Users take the roller out of their robot vacuum to cut off hair. At its undriven end the bearing comes out with it, in a carrier that must drop into the housing by hand and not turn there. Please design that carrier.

- Datum: 1.5 mm outward from the roller's end face, on its axis; distances run outward.
- Bearing: type 623, 3 x 10 x 4 mm, between 1.5 and 5.5 mm. The roller's 3 mm pin ends at 5.5 mm.
- Housing slot: open below, 14.4 mm wide at its mouth and 14.1 mm at the top, which is 7 mm above the axis.
- A removable guard supports the carrier from 7.1 mm below the axis and stops it endwise at 7.7 mm.
- Load: up to 5 N across the axis, at 1,250 rpm.
- Hair and wet dust.
- 50,000 a year.

A square block can't turn in the slot, so it needs no key and can go in with any side up. At 14 x 14 mm it has a little play in the slot and 0.1 mm over the guard. Rounded corners help it in by feel.

Acetal slides easily in and out of a dirty slot, and 5 N is a trifle for it. Moulding gives the stepped bore directly.

The bearing seat is 9.92 mm, a light press for the 10 mm ring, with a chamfered mouth. It ends in a shoulder at 5.5 mm. Behind that, a recess of 7 mm diameter and 0.8 mm depth keeps the inner ring and pin from rubbing.

The outer end is closed by 1.2 mm of wall, so dirt can't come through from behind. The block is 7.5 mm long and leaves 0.2 mm to the guard's stop.

CAD program (build123d, mm):

```python
"""Bearing block."""

import math
from build123d import *

DRAFT = 0.6
PRESS = 0.08  # on the bearing's outer ring, which also meets a shoulder at the outer end of its seat
LEAD_IN = 0.4  # chamfer on the mouth of a seat
BLOCK_X, BLOCK_SIZE = (70.5, 78), 14  # bearing block


def rect(x0, x1, y0, y1, r=0):
    with BuildSketch() as sk, Locations(((x0 + x1) / 2, (y0 + y1) / 2)):
        RectangleRounded(abs(x1 - x0), abs(y1 - y0), r) if r else Rectangle(abs(x1 - x0), abs(y1 - y0))
    return sk.sketch


def slab(at, w, h, r=0, angle=0):
    return Pos(at[0], at[1]) * Rot(0, 0, angle) * rect(-w / 2, w / 2, -h / 2, h / 2, r)


def discs(points, d):
    with BuildSketch() as sk, Locations(*[p[:2] for p in points]):
        Circle(d / 2)
    return sk.sketch


def prisms(sketches, z0, z1, draft=DRAFT, on=Plane.XY):
    """Each face extruded from height z0, where it has its size, to z1, narrowing by the draft."""
    way, solids = on.z_dir * math.copysign(1, z1 - z0), []
    for sketch in sketches if isinstance(sketches, list) else [sketches]:
        for face in sketch.faces():
            solid = Solid.extrude(on.offset(z0) * face, way * abs(z1 - z0))
            walls = [f for f in solid.faces() if abs(f.normal_at().dot(way)) < 0.5]
            solids.append(solid.draft(walls, Plane(on.offset(z0).origin, z_dir=way), draft) if draft else solid)
    return solids


def pad(sketches, z0, z1, draft=DRAFT, on=Plane.XY):
    add(prisms(sketches, z0, z1, draft, on))


def pocket(sketches, z0, z1, draft=DRAFT, on=Plane.XY):
    add(prisms(sketches, z0, z1, draft, on), mode=Mode.SUBTRACT)


def holes(points, d, z0, z1, on=Plane.XY):
    pocket(discs(points, d), z0, z1, 0, on)


def lead_in(points, d, z, way, on=Plane.XY):
    """Chamfers the mouths of holes that run from height z that way."""
    cone = Solid.make_cone(d / 2 + LEAD_IN, d / 2 - 0.1, LEAD_IN + 0.1)
    add([on.location * Pos(*at[:2], z) * Rot(90 - 90 * way, 0, 0) * cone for at in points], mode=Mode.SUBTRACT)


length = BLOCK_X[1] - BLOCK_X[0]
with BuildPart() as block:
    pad(slab((0, 0), BLOCK_SIZE, BLOCK_SIZE, 2), 0, length)
    holes([(0, 0)], 10 - PRESS, 0, 5.5)  # seat of a 623 bearing
    holes([(0, 0)], 7, 0, 6.3)
    lead_in([(0, 0)], 10 - PRESS, 0, 1)

result = block.part
```
